This housing joins a welding robot's elbow drive to its forearm drive. Datum: elbow axis z, x forward, y up, mm.

- Elbow reducer: z 60, pilot 112, eight M10 on a 96 circle, 8 mm dowel at (-48, 0). Peak 1,010 N m.
- Its motor, from the other side: z 38, pilot 70, four M5 on 90. Cap at z -78: four M4 on 161.
- Forearm drive: enters at x 216, axis y 140, body R54 and, 66 lower, R42. Seven M5 and two 6 mm dowels on a 132 circle, three M6 round the lower centre.
- Wire feeder, 12 kg, at (36, 193): four M8, 206 x 80, tilted 18.5°.
- Two M20 x 1.5 conduit fittings at (184, 42) and (184, 72), z 80.
- Two 25 mm stop pins at (134, 42) and (96, 85), z 79; 23 kN overrun.
- Reducer's grease: lip seal 25 x 40 x 7 on the input shaft, O-ring 63 x 2.5 on the carrier's face, M8 x 1 outlet at the bottom, z 52.
- 6 mm pin that sets the zero against the upper arm: radius 96 at -50°, z 81. M5 earth screw at (49, 0), z 38.

Hands must reach the harness. 1,000 a year; keep it light.

The arm lifts this part, so it is A356, gravity die cast round one core, with 7 mm walls. The core's prints leave openings that are needed anyway, among them a 72 x 84 hatch at the back for a hand.

Reducer and motor share a 22 mm web, bored from both sides. The M10 screws carry the torque by friction: 8 x 30 kN x 0.15 x 48 mm = 1,730 N m against 1,010. Under a plain head, 30 kN would press the alloy with about 280 MPa, more than it bears. The counterbores are therefore 21 mm wide, for 20 mm hardened washers that halve it.

The reducer's pilot centres the housing. Its dowel enters a radial slot and only sets the angle, so the two don't fight.

The stop pins sit in 27 mm deep sockets, thickened inside to 42 mm across, in a raised part of the wall. The feeder stands on two separate pads, milled in one plane. Its M8 holes are drilled 18.2 mm deep, point included. At the two rear ones pad and wall alone are 17.0 mm thick, and the drill would break into the harness room. A 22 mm boss inside, under each of the two, brings the metal to 21 mm and leaves 2.8 mm under the drill's point.

The model, in CadQuery:

```python
"""Elbow housing."""

import math
import cadquery as cq

ELBOW_OFFSET = 140
DRAFT, STOCK, LEAD_IN, CUTTER_R = 1.5, 2.5, 0.5, 10
PITCH = {3: 0.5, 4: 0.7, 5: 0.8, 6: 1, 8: 1.25, 10: 1.5, 12: 1.75, 16: 2, 20: 1.5}  # M20 is the conduit fittings' fine thread
TAP_DRILL = {3: 2.5, 4: 3.3, 5: 4.2, 6: 5, 8: 6.8, 10: 8.5, 12: 10.2, 16: 14, 20: 18.5}
CLEARANCE = {3: 3.4, 4: 4.5, 5: 5.5, 6: 6.6, 8: 9, 10: 11, 12: 13.5, 16: 18}
DRILL_POINT, JIG_POINT = 140, 118
WASHER = {5: (10, 0.6), 10: (20, 2)}  # outside and thickness: DIN 6798 A under the earth screws, ISO 7089


class Seat:
    """A round machined face or recess: its floor (z toward the tool), its diameter, how far the cut reaches up, and the height and size of its chamfered mouth."""

    def __init__(self, floor, d, high, mouth=0, lead=LEAD_IN):
        self.floor, self.d, self.high, self.mouth, self.lead = floor, d, high, mouth, lead


class Flat:
    """A milled flat, w by h with the cutter's corners."""

    def __init__(self, floor, w, h, high=2 * STOCK):
        self.floor, self.w, self.h, self.high = floor, w, h, high


class Screws:
    """A set of socket screws: the joint face (z toward the heads), their places on it, the length that they grip, the depth of their counterbores, and the thickness of their washers."""

    def __init__(self, face, at, d, length, grip, sunk=0, washer=0):
        self.face, self.at, self.d, self.length = face, at, d, length
        self.grip, self.sunk, self.washer = grip, sunk, washer

    @property
    def thread(self):
        return self.length - self.grip - self.washer + 2 * PITCH[self.d]

    @property
    def drilled(self):
        return self.thread + 2 * PITCH[self.d]

    @property
    def counterbore(self):
        return WASHER[self.d][0] + 1


class Holes:
    """Drilled or reamed holes down from a face."""

    def __init__(self, face, at, d, depth):
        self.face, self.at, self.d, self.depth = face, at, d, depth


class Notch:
    """A milled slot: it runs out along the face's x from its round end at the origin."""

    def __init__(self, face, run, depth, wide):
        self.face, self.run, self.depth, self.wide = face, run, depth, wide


class Motor:
    """AC servo with brake and absolute encoder; z = 0 on its flange, shaft toward +z."""

    def __init__(self, frame, length, flange, pilot, pcd, screw, shaft, shaft_out, key, brake, encoder):
        self.frame, self.length, self.flange, self.pilot, self.pcd, self.screw = frame, length, flange, pilot, pcd, screw
        self.shaft, self.shaft_out, self.key, self.brake, self.encoder = shaft, shaft_out, key, brake, encoder


class Cycloid:
    """Cycloidal reducer with its main bearings; z = 0 on the carrier's face."""

    def __init__(self, carrier, length, case, case_z, flange, flange_z, input_bore):
        self.carrier, self.length, self.case, self.case_z = carrier, length, case, case_z
        self.flange, self.flange_z, self.input_bore = flange, flange_z, input_bore


def polar(r, angle, centre=(0, 0)):
    return centre[0] + r * math.cos(math.radians(angle)), centre[1] + r * math.sin(math.radians(angle))


def ring(pcd, count, start=0):
    return [polar(pcd / 2, start + 360 * k / count) for k in range(count)]


def corners(w, h, centre=(0, 0)):
    return [(centre[0] + i * w / 2, centre[1] + j * h / 2) for i, j in ((1, 1), (-1, 1), (-1, -1), (1, -1))]


def level(z, x=0, y=0, turn=0):
    """The plane square to Z at that height."""
    return cq.Plane(cq.Vector(x, y, z), cq.Vector(*polar(1, turn), 0), cq.Vector(0, 0, 1))


def station(x, y=0, z=0):
    """The plane square to X; its own x lies along Y."""
    return cq.Plane(cq.Vector(x, y, z), cq.Vector(0, 1, 0), cq.Vector(1, 0, 0))


def sloped(x, y, angle):
    """The plane through (x, y) that contains Z and looks along angle; its own y lies along Z."""
    return cq.Plane(cq.Vector(x, y, 0), cq.Vector(*polar(1, angle + 90), 0), cq.Vector(*polar(1, angle), 0))


def shifted(plane, x, y, z=0):
    return cq.Plane(plane.toWorldCoords((x, y, z)), plane.xDir, plane.zDir)


def flipped(plane):
    """The same plane, looking the other way; its x stays."""
    return cq.Plane(plane.origin, plane.xDir, plane.zDir * -1)


def facing(plane, r, angle, z):
    """The plane that looks outward from the z axis of the given one, at that radius, angle and height."""
    return cq.Plane(plane.toWorldCoords((*polar(r, angle), z)), plane.zDir, plane.toWorldCoords((*polar(1, angle), 0)) - plane.origin)


def ring_seat(seat, d):
    """A recess in that seat's floor for an O-ring, which keeps the grease from the screw holes."""
    return Seat(shifted(seat.floor, 0, 0, -RING_RECESS), d, RING_RECESS + 0.5)


J3_MOTOR = Motor(80, 160, 8, 70, 90, 5, 16, 35, 5, 36, 30)
J3_REDUCER = Cycloid(112, 66, 130, (4, 62), 159, (10, 24), 27)
FIT = 0.04  # play on the diameter of a pilot
RING_RECESS = 2
GREASE_PLUG = (8, 1, 8)
FITTING_THREAD = (20, 11)
DOWEL_PLAY = 0.02  # a dowel is pressed into one piece and slides into the other
ZERO_PIN = 6
J3_SEAT_Z = 60
J3_ZERO_R, J3_ZERO_ANGLE, J3_LUG = 96, -50, (104, 26)  # a lug on the elbow's barrel and one on the arm's rim: the angle is the elbow's
ELBOW_HALF, ELBOW_WALL, ELBOW_FRONT, ELBOW_REAR, BARREL_R, BARREL_Z = 72, 7, 216, -92, 87, (-78, 81)
ELBOW_OUTLINE = [(214, 0, 36), (214, 213, 16), (122, 213, 40), (ELBOW_REAR - STOCK, 141, 16), (ELBOW_REAR - STOCK, 26, 30), (0, -68, 30), (160, 0, 40)]
FEEDER_SLOPE, FEEDER_AT = 18.5, (36, 193)
FEEDER = sloped(*FEEDER_AT, 90 + FEEDER_SLOPE)
FEEDER_PADS, FEEDER_PAD = (-102, 104), (56, 120)
ELBOW_FITTINGS, FITTING_FACE_Z = [(184, 42), (184, 72)], 80
J3_BUFFERS = [(134, 42), (96, 85)]  # for the lower and the upper limit
J3_PIN_SEAT_Z = 79
J3_PIN_SPIGOT = (25, 27)
J3_PIN_COLLAR = (30, 2)
J3_PIN_BOSS = 42
STOP_FIELD, STOP_FIELD_Z = [(60, -4), (116, 12), (198, 22), (198, 100), (72, 113), (30, 50)], 78  # the wall is raised from the barrel to the conduit boss, and carries the stops
CHIN, CHIN_AT, CHIN_SLOPE = (80, 12, 116), (103, -24), 23  # the step on the underside
J3_VENT_ANGLE, J3_VENT_R, J3_VENT_Z = -90, 26, 52
J3_MOTOR_Z, J3_SEAL, HATCH, HATCH_Y, HATCH_T = 38, (25, 40, 7), (72, 84), 84, 2  # the hatch gives a hand's way to the harness
CAP_WALL = 3
J4_FLANGE_R = (74, 58)
J4_BODY_R = (54, 42)
J4_SPAN = 66
J4_CASE_X = (185, 228)
J4_RING_FLANGE = (142, 12)
J4_RING_PCD = 132
J3_RIM = Seat(level(J3_SEAT_Z + 3), J3_REDUCER.flange + 4, 22)
J3_SEAT = Seat(level(J3_SEAT_Z), J3_REDUCER.carrier + FIT, 7, 3)
J3_RING_SEAT = ring_seat(J3_SEAT, 68)
J3_SEAL_SEAT = Seat(shifted(J3_RING_SEAT.floor, 0, 0, -J3_SEAL[2]), J3_SEAL[1], 8, J3_SEAL[2])
J3_MOTOR_FLAT = Seat(flipped(level(J3_MOTOR_Z)), 128, 2 * STOCK)
J3_MOTOR_SEAT = Seat(flipped(level(J3_MOTOR_Z + 5)), J3_MOTOR.pilot + FIT, 6, 5)
CAP_FACE = Seat(flipped(level(BARREL_Z[0])), 2 * BARREL_R + 4, 2 * STOCK)
FRONT_FACE = Flat(station(ELBOW_FRONT, 107), 236, 180)
HATCH_FACE = Flat(flipped(station(ELBOW_REAR, 85)), 140, 170)
FEEDER_FACES = [Flat(shifted(FEEDER, u, 0), FEEDER_PAD[0] + 20, FEEDER_PAD[1] + 24) for u in FEEDER_PADS]
FITTING_STUDS = Screws(level(FITTING_FACE_Z), ELBOW_FITTINGS, *FITTING_THREAD, 0)
FITTING_WALL = 18
J3_CARRIER_SCREWS = Screws(flipped(level(J3_SEAT_Z)), ring(96, 8, 22.5), 10, 25, 9.5, J3_SEAT_Z - J3_MOTOR_Z - 9.5, WASHER[10][1])
J3_DOWEL_R, J3_SLOT_RUN = 48, 2  # the pilot centres the elbow; the dowel in the reducer's carrier only clocks it, in a radial slot
J3_DOWEL = Holes(flipped(level(J3_SEAT_Z)), [(-J3_DOWEL_R, 0)], 8, 9)
J3_SLOT = Notch(level(J3_SEAT_Z, -J3_DOWEL_R - J3_SLOT_RUN / 2), J3_SLOT_RUN, J3_DOWEL.depth, J3_DOWEL.d + DOWEL_PLAY)
J3_VENT = Holes(facing(level(0), BARREL_R - 1, J3_VENT_ANGLE, J3_VENT_Z), [(0, 0)], GREASE_PLUG[0] - GREASE_PLUG[1], BARREL_R - J3_VENT_R)
J3_VENT_PORT = Holes(J3_RING_SEAT.floor, [polar(J3_VENT_R, J3_VENT_ANGLE)], 5, J3_SEAT_Z - RING_RECESS - J3_VENT_Z)
ELBOW_ZERO = Holes(level(BARREL_Z[1]), [polar(J3_ZERO_R, J3_ZERO_ANGLE)], ZERO_PIN, 12)
ELBOW_EARTH_SCREW = Screws(J3_MOTOR_FLAT.floor, [(49, 0)], 5, 10, 1, washer=WASHER[5][1])
J3_MOTOR_SCREWS = Screws(J3_MOTOR_FLAT.floor, ring(J3_MOTOR.pcd, 4, 45), J3_MOTOR.screw, 18, J3_MOTOR.flange)
CAP_SCREWS = Screws(CAP_FACE.floor, ring(161, 4, 45), 4, 12, CAP_WALL)
HATCH_SCREWS = Screws(flipped(station(ELBOW_REAR, HATCH_Y)), corners(76, 96), 4, 8, HATCH_T)
FEEDER_HOLES = Screws(FEEDER, [(u, v) for u in FEEDER_PADS for v in (-40, 40)], 8, 12, 0)  # four M8 for the wire feeder
J3_PIN_SEATS = [Seat(level(J3_PIN_SEAT_Z, *p), J3_PIN_COLLAR[0] + 10, 2 * STOCK) for p in J3_BUFFERS]
J3_PIN_HOLES = Holes(level(J3_PIN_SEAT_Z), J3_BUFFERS, J3_PIN_SPIGOT[0], J3_PIN_SPIGOT[1] + 2)
J4_DOWELS = [polar(J4_RING_PCD / 2, a) for a in (45, -45)]
J4_CASE_SCREWS = Screws(station(ELBOW_FRONT, ELBOW_OFFSET), [polar(51, a, (-J4_SPAN, 0)) for a in (100, -100, 180)], 6, 16, 5.5, 6.5)
J4_THROUGH_SCREWS = Screws(J4_CASE_SCREWS.face, ring(J4_RING_PCD, 12, -90)[:7], 5, 35, J4_CASE_X[1] - ELBOW_FRONT + J4_RING_FLANGE[1])  # through the reducer's ring and the case
J4_DOWEL_HOLES = Holes(J4_CASE_SCREWS.face, J4_DOWELS, 6, 10)


def outline(points, radius=0):
    """A polygon with rounded corners, as a face on XY; a point may bring its own radius."""
    face = cq.Face.makeFromWires(cq.Wire.makePolygon([cq.Vector(p[0], p[1], 0) for p in points], close=True))
    if radius:
        face = face.fillet2D(radius, face.Vertices())
    for x, y, r in (p for p in points if len(p) > 2):
        corner = min(face.Vertices(), key=lambda v: (v.Center() - cq.Vector(x, y, 0)).Length)
        face = face.fillet2D(r, [corner])
    return face


def hull(r0, r1, span):
    """Two circles and their tangents: r0 at the origin, r1 at span along +X."""
    a, far = math.degrees(math.acos((r0 - r1) / span)), (span, 0)
    wire = (
        cq.Workplane("XY")
        .moveTo(*polar(r0, a))
        .threePointArc((-r0, 0), polar(r0, -a))
        .lineTo(*polar(r1, -a, far))
        .threePointArc((span + r1, 0), polar(r1, a, far))
        .close()
    )
    return cq.Face.makeFromWires(wire.val())


def prism(face, plane, high, draft=0.0, edge=0):
    """The face, laid on the plane, raised by high (sunk, if negative) with draft, its far edges rounded."""
    part = cq.Workplane(plane).add(face.moved(plane.location)).extrude(high, taper=draft)
    if edge:
        part = part.faces(cq.selectors.DirectionMinMaxSelector(plane.zDir, high > 0)).edges().fillet(edge)
    return part


def drawn(face, plane, up, down, edge=0, draft=DRAFT):
    """The face as a parting line, drawn both ways."""
    return prism(face, plane, up, draft, edge).union(prism(face, plane, -down, draft, edge))


def turned(profile, plane=level(0)):
    """A profile of (radius, height) revolved about the plane's z."""
    section = cq.Plane(plane.origin, plane.xDir, plane.yDir * -1)
    return cq.Workplane(section).polyline(profile).close().revolve(360, (0, 0, 0), (0, 1, 0))


def boss(d, high, plane, draft=DRAFT):
    """A round boss, d across at its top, which lies on the plane."""
    return turned([(0, 0), (d / 2, 0), (d / 2 + high * math.tan(math.radians(draft)), -high), (0, -high)], plane)


def together(parts):
    """Several bodies on one stack."""
    return cq.Workplane("XY").newObject([p.val() for p in parts])


def seat_cutter(s):
    r = s.d / 2
    mouth = [(r, s.mouth - s.lead), (r + s.lead, s.mouth), (r + s.lead, s.mouth + 0.1), (r, s.mouth + 0.1)] if s.mouth else []
    return turned([(0, 0), (r, 0), *mouth, (r, s.high), (0, s.high)], s.floor)


def bore(*seats):
    return together(seat_cutter(s) for s in seats)


def face_off(*flats):
    return together(prism(outline(corners(f.w, f.h), CUTTER_R), f.floor, f.high) for f in flats)


def point(d, angle=DRILL_POINT):
    """The length of a drill's point."""
    return d / 2 / math.tan(math.radians(angle / 2))


def holes(sets, profile):
    """A hole of that profile at each place of each set."""
    return together(turned(profile(s), shifted(s.face, *p)) for s in sets for p in s.at)


def clearance_holes(*sets):
    def profile(s):
        r, seat, top = CLEARANCE[s.d] / 2, s.counterbore / 2, s.grip + s.sunk + 0.5
        return [(0, -0.5), (r, -0.5), (r, s.grip), (seat, s.grip), (seat, top), (0, top)]

    return holes(sets, profile)


def tapped_holes(*sets, through=0):
    """Blind, with the drill's point under the thread, or through a wall of that thickness."""

    def profile(s):
        r, core = s.d / 2, TAP_DRILL[s.d] / 2
        foot = [(r, -through - 1), (0, -through - 1)] if through else [(r, -s.thread), (core, -s.thread), (core, -s.drilled), (0, -s.drilled - point(2 * core))]
        return [(0, 1), (r, 1), *foot]

    return holes(sets, profile)


def drilled_holes(*sets):
    return holes(sets, lambda h: [(0, 1), (h.d / 2, 1), (h.d / 2, -h.depth), (0, -h.depth - point(h.d))])


def grease_way(way_out, plug=GREASE_PLUG):
    """A long hole, tapped at its mouth for that plug."""
    r, thread = plug[0] / 2, plug[2] + 2 * plug[1]
    return holes([way_out], lambda h: [(0, 1), (r, 1), (r, -thread), (h.d / 2, -thread), (h.d / 2, -h.depth), (0, -h.depth - point(h.d, JIG_POINT))])


def notches(*slots):
    return together(prism(hull(n.wide / 2, n.wide / 2, n.run), shifted(n.face, 0, 0, 1), -1 - n.depth) for n in slots)


def wrist(x):
    """The plane square to X on the J4 axis; its own x lies along -Y."""
    return cq.Plane(cq.Vector(x, ELBOW_OFFSET, 0), cq.Vector(0, -1, 0), cq.Vector(1, 0, 0))


def feeder_pad(u):
    at = FEEDER.toWorldCoords((u, 0, STOCK + 1 - 16))
    return drawn(outline(corners(FEEDER_PAD[0], 32), 4), level(0, at.x, at.y, FEEDER_SLOPE), FEEDER_PAD[1] / 2, FEEDER_PAD[1] / 2, 3, 1)


def elbow_casting():
    skin = outline(ELBOW_OUTLINE)
    low, high = BARREL_Z[0] - STOCK, BARREL_Z[1]
    outside = (
        drawn(skin, level(0), ELBOW_HALF, ELBOW_HALF, 12, 1)
        .union(prism(hull(*J4_FLANGE_R, J4_SPAN), wrist(ELBOW_FRONT + STOCK), -24))
        .union(turned([(0, low), (BARREL_R - 1.5, low), (BARREL_R, 0), (BARREL_R - 1.5, high), (0, high)]))
    )
    for u in FEEDER_PADS:
        outside = outside.union(feeder_pad(u))
    conduit_boss = outline(corners(50, 78, (183, sum(y for _, y in ELBOW_FITTINGS) / 2)), 23)
    lug = outline([polar(v, J3_ZERO_ANGLE + 90, polar(u, J3_ZERO_ANGLE)) for u, v in corners(24, J3_LUG[1] + 2, (J3_LUG[0] - 10, 0))], 5)  # lug for the zero pin
    bulge = outline([(66, -28), (160, 12), (202, 12), (202, 74), (66, 50)], 20)  # bulge on the motor side
    outside = (
        outside
        .union(prism(conduit_boss, level(ELBOW_HALF - 14), FITTING_FACE_Z - ELBOW_HALF + 14, 3, 4))
        .union(prism(lug, level(0), high, 1))
        .union(prism(bulge, level(8 - ELBOW_HALF), -15, 12, 5))
        .union(prism(outline(STOP_FIELD, 12), level(ELBOW_HALF - 2), STOP_FIELD_Z - ELBOW_HALF + 2, 20, 2))
        .union(together(boss(J3_PIN_COLLAR[0] + 4, 6, shifted(seat.floor, 0, 0, STOCK), 10) for seat in J3_PIN_SEATS))
        .union(drawn(outline(corners(*CHIN[:2]), 4), level(0, *CHIN_AT, CHIN_SLOPE), CHIN[2] / 2, CHIN[2] / 2, 2, 1))
        .union(boss(28, 4, level(ELBOW_HALF + 2, 132, 176), 20))
        .cut(turned([(0, high + 1), (80, high + 1), (79, J3_SEAT_Z + 3 + STOCK), (0, J3_SEAT_Z + 3 + STOCK)]))
    )

    w = ELBOW_WALL
    inner = outline([(ELBOW_FRONT - 17, w, 26), (ELBOW_FRONT - 17, 205, 12), (124, 205, 30), (ELBOW_REAR + 9, 136, 12), (ELBOW_REAR + 9, 31, 20), (2, -58, 20), (158, w, 40)])
    hollow = outline([(90, -2), (157, 25), (190, 25), (190, 61), (90, 43)], 12)  # the bulge is hollow
    room = (
        drawn(inner, level(0), ELBOW_HALF - w, ELBOW_HALF - w, 8, 1)
        .cut(turned([(0, J3_MOTOR_Z - STOCK), (62, J3_MOTOR_Z - STOCK), (67, J3_MOTOR_Z + 8), (BARREL_R - 4, J3_MOTOR_Z + 10), (BARREL_R + 2, 70), (0, 70)]))
        .cut(turned([(0, -80), (BARREL_R - 2, -80), (BARREL_R - 2, 14 - ELBOW_HALF), (0, 14 - ELBOW_HALF)]))
        .union(turned([(0, low - 25), (75, low - 25), (76.5, 0), (75.5, J3_MOTOR_Z - 6), (70, J3_MOTOR_Z - STOCK), (17, J3_MOTOR_Z - STOCK), (16, 90), (0, 90)]))
        .cut(together(boss(J3_PIN_BOSS, 16, flipped(shifted(seat.floor, 0, 0, -J3_PIN_SPIGOT[1])), 10) for seat in J3_PIN_SEATS))
        .cut(together(boss(22, 6, flipped(shifted(FEEDER, *p, -21)), 10) for p in FEEDER_HOLES.at[2:]))  # bosses that keep the rear feeder holes blind
        .union(prism(hull(J4_BODY_R[0] + 2, J4_BODY_R[1] + 2, J4_SPAN), wrist(ELBOW_FRONT - 24), 55))
        .union(prism(outline(corners(*HATCH), 14), station(ELBOW_REAR + 16, HATCH_Y), -45))
        .union(prism(hollow, level(12 - ELBOW_HALF), -12, 12, 3))
    )
    return outside, room


outside, room = elbow_casting()
elbow = (
    outside
    .cut(room)
    .cut(face_off(FRONT_FACE, HATCH_FACE, *FEEDER_FACES))
    .cut(bore(J3_RIM, J3_SEAT, J3_RING_SEAT, J3_SEAL_SEAT, J3_MOTOR_FLAT, J3_MOTOR_SEAT, CAP_FACE, *J3_PIN_SEATS))
    .cut(clearance_holes(J3_CARRIER_SCREWS))
    .cut(tapped_holes(J3_MOTOR_SCREWS, CAP_SCREWS, HATCH_SCREWS, FEEDER_HOLES, J4_CASE_SCREWS, J4_THROUGH_SCREWS, ELBOW_EARTH_SCREW))
    .cut(tapped_holes(FITTING_STUDS, through=FITTING_WALL))
    .cut(drilled_holes(J4_DOWEL_HOLES, J3_VENT_PORT, ELBOW_ZERO, J3_PIN_HOLES))
    .cut(notches(J3_SLOT))
    .cut(grease_way(J3_VENT))
)

result = elbow
```
